The drone stands, takes off and lands on the rear edges of two tip fins. This is the left one. Datum: nose (y aft), centreline (x), chord plane (z up).

The wing tip ends at x 408, from y 246 to 391, and is about 17 thick. A tenon, 44 x 6 and centred at y 282, stands 8 out of it. A brace 2 thick at y 313 reaches out to x 422, from z -2 to 29. A 3.2 thick cover of the fin's own outline will be glued on outside. Its inner face lies at x 425.8 and leans 0.5 degrees outward toward the top.

The fuselage tail ends at y 401 and must stay off the ground. The centre of mass is at y 196 and z 6, the weight is 8.4 N, and a side wind tips with 0.54 N m. Touchdown puts 14 N on this fin, possibly on one corner, with 5 N sideways. Stowage allows z -130 to 130. It should be light, as it sits far behind the centre of mass. We build 2,000 aircraft a year with one each.

Standing decides the height. The fin reaches 114 mm above and below the chord plane, and its rear edges end at y 419, 18 mm behind the tail. The flat of each edge runs out to 109 mm, so the weight resists with at least 8.4 N x 0.103 m = 0.87 N m, 1.6 times the wind's moment. A notch between the edges runs in to y 391 at the trailing edge.

It is moulded in bead foam, open toward the cover so that the core can leave. The inner wall is 3.2 mm and the rim 5 mm, with ribs at y 313 and 365 and a web along the tenon. With its cover the fin is 14 mm thick at the middle, where the bending is greatest, and 7.5 mm at the tips.

A stub with the wing's section bridges the 7 mm from the wing tip to the fin's face. The tenon's socket has 0.1 mm of play all round, and the brace's slot is 2.1 mm wide.

CAD program (build123d, mm):

```python
"""Left fin."""

import math
from build123d import *

LENGTH = 419
DRAFT = 2  # of the foam's pockets
SEAM_DRAFT = 1  # of foam faces that meet at a seam
PLY = 2  # thickness of the brace, whose other sizes are named KEY
SIDES = (1, -1)  # left, right
ROOT_LE, TIP_LE, TRAILING = 80, 246, 391
TIP_X = 408
UPPER = 0.06  # height of the upper skin, in chords
LOWER = 0.05  # depth of the lower skin, in chords
EDGE = 3  # thickness of the trailing edge
BLEND_LEAD, BLEND_SWELL = 8, 0.22  # a blend draws the leading edge forward and thickens the section
SKIN = 3.2
RIB = 3.6
FIN_RIBS = (313, 365)
FIN_X, FIN_LEAN = 429, 0.5  # the cover's outer face at the chord plane; the top leans outward
FIN_HALF, FIN_ROOT, FIN_TIP, FIN_EDGE = 114, 14, 7.5, 3
FIN_NOSE, FIN_TOP_FRONT, FIN_KNEE, FIN_WAIST = 233, 396, 52, 387
FIN_RIM = 5
TENON_Y, TENON = 282, (44, 6, 8)
KEY_Y = 313
KEY_X = (383, 415.5, 422)
KEY_FOOT = -2
KEY_TOP = 29


def slope(degrees):
    return math.tan(math.radians(degrees))


def leading(x):
    return ROOT_LE + (TIP_LE - ROOT_LE) * abs(x) / TIP_X


def fullness(u):
    """The NACA four-digit thickness at the share u of the chord; 1 at the thickest place."""
    return 10 * (0.2969 * math.sqrt(u) - 0.126 * u - 0.3516 * u ** 2 + 0.2843 * u ** 3 - 0.1036 * u ** 4)


def aerofoil(x, blend=0.0, reach=1.0, grow=0.0):
    """The wing's section at x. A blend fades out at the share reach of the chord; grow thickens it all round."""
    front, chord = leading(x) - grow, TRAILING - leading(x) + 2 * grow
    skins = []
    for way, height in ((1, UPPER), (-1, LOWER)):
        high, points = height * chord + grow, []
        for u in [(k / 10) ** 2 for k in range(11)]:
            fade = blend * max(1 - (u / reach) ** 2, 0) ** 2
            points.append((x, front + chord * u - BLEND_LEAD * fade, way * (high * fullness(u) * (1 + BLEND_SWELL * fade) + (EDGE / 2 + grow) * u)))
        ways = [(0, 0, way * high * 0.297 * (1 + BLEND_SWELL * blend)), (0, 0.2 * chord, way * (0.2 * (EDGE / 2 + grow) - 0.485 * high))]
        skins.append(Edge.make_spline(points, ways, parameters=list(range(11)), scale=False))
    return Wire([*skins, Edge.make_line(skins[0] @ 1, skins[1] @ 1)])


def outline(corners, radius=0.0):
    """A flat face through the corners; radius is one for all, or one for each."""
    with BuildSketch() as sketch:
        Polygon(*corners, align=None)
        for corner, r in zip(corners, radius if isinstance(radius, list) else [radius] * len(corners)):
            if r:
                fillet(sketch.vertices().sort_by_distance(corner)[0], r)
    face = sketch.sketch.face()
    return face if face.normal_at().Z > 0 else -face


def oblong(x0, x1, y0, y1, radius=0.0):
    return outline([(x0, y0), (x1, y0), (x1, y1), (x0, y1)], radius)


def centred(x, y, size, radius=0.0, grow=0.0):
    half, length = size[0] / 2 + grow, size[1] / 2 + grow
    return oblong(x - half, x + half, y - length, y + length, radius)


def drafted(face, z, height, taper):
    """The face set at z and extruded up or down; a positive taper narrows it."""
    start = Pos(0, 0, z) * (face if height > 0 else -face)
    return Solid.extrude_taper(start, (0, 0, height), taper)


def tenon(play=0.0):
    with BuildPart() as tongue:
        with BuildSketch(Plane.YZ.offset(TIP_X - 1)):
            with Locations((TENON_Y, 0)):
                SlotOverall(TENON[0] + 2 * play, TENON[1] + 2 * play)
        extrude(amount=TENON[2] + 1 + 2 * play, taper=DRAFT)
    return tongue.part


FIN_PLANE, RIGHT_FIN_PLANE = [Plane((side * FIN_X, 0, 0), x_dir=(0, 1, 0), z_dir=(side, 0, -slope(FIN_LEAN))) for side in SIDES]


def fin_outline(rounded=True):
    upper = [(FIN_TOP_FRONT, FIN_HALF), (LENGTH, FIN_HALF), (LENGTH, FIN_KNEE)]
    return outline([(FIN_NOSE, 0), *[(y, -z) for y, z in upper], (FIN_WAIST, 0), *upper[::-1]], [10, 5, 5, 5, 25, 5, 5, 5] if rounded else 0)


def inboard_of_fin(wall=0.0):
    """All inboard of the left fin's inner face, which thins toward both tips, and a wall into it."""
    tip = [(0.5 - FIN_TIP + wall, way * (FIN_HALF + 4)) for way in SIDES]
    with BuildPart() as room:
        with BuildSketch(Plane(FIN_PLANE.origin, x_dir=FIN_PLANE.z_dir, z_dir=(0, -1, 0))):
            with BuildLine():
                ThreePointArc(tip[0], (wall - FIN_ROOT, 0), tip[1])
                Polyline(tip[1], (-30, tip[1][1]), (-30, tip[0][1]), tip[0])
            make_face()
        extrude(amount=-LENGTH - 10)
    return room.part


with BuildSketch() as cells:
    add(fin_outline(False))
    offset(amount=-FIN_RIM, kind=Kind.INTERSECTION)
    add([oblong(0, LENGTH, -TENON[1] / 2 - 0.5, TENON[1] / 2 + 0.5), centred(KEY_Y, KEY_TOP / 2, (PLY, KEY_TOP), 0, SKIN)], mode=Mode.SUBTRACT)
    add([centred(y, 0, (RIB, 2 * FIN_HALF)) for y in FIN_RIBS], mode=Mode.SUBTRACT)
with BuildPart() as fin:
    add(FIN_PLANE.location * drafted(fin_outline(), -SKIN, -FIN_ROOT, DRAFT))
    add(inboard_of_fin(), mode=Mode.SUBTRACT)
    fillet(min(fin.faces().sort_by(SortBy.AREA)[-2:], key=lambda face: face.center().X).edges(), FIN_EDGE)
    add([FIN_PLANE.location * drafted(cell if cell.normal_at().Z > 0 else -cell, 0.5 - SKIN, SKIN - FIN_ROOT + 2, DRAFT) - inboard_of_fin(SKIN) for cell in cells.faces()], mode=Mode.SUBTRACT)
    stub = [Pos(x - TIP_X, 0, 0) * aerofoil(TIP_X, grow=grow) for x, grow in ((TIP_X, 0), (FIN_X - FIN_ROOT + 2.5, 0.6))]
    add(Solid.make_loft(stub, ruled=True))
    add(tenon(0.1), mode=Mode.SUBTRACT)
    with BuildSketch(Plane.YZ.offset(KEY_X[2])):
        with Locations((KEY_Y, (KEY_FOOT + KEY_TOP) / 2)):
            Rectangle(PLY + 0.1, KEY_TOP - KEY_FOOT + 0.2)
    extrude(amount=TIP_X - KEY_X[2] - 1, taper=-SEAM_DRAFT, mode=Mode.SUBTRACT)

result = fin.part
```
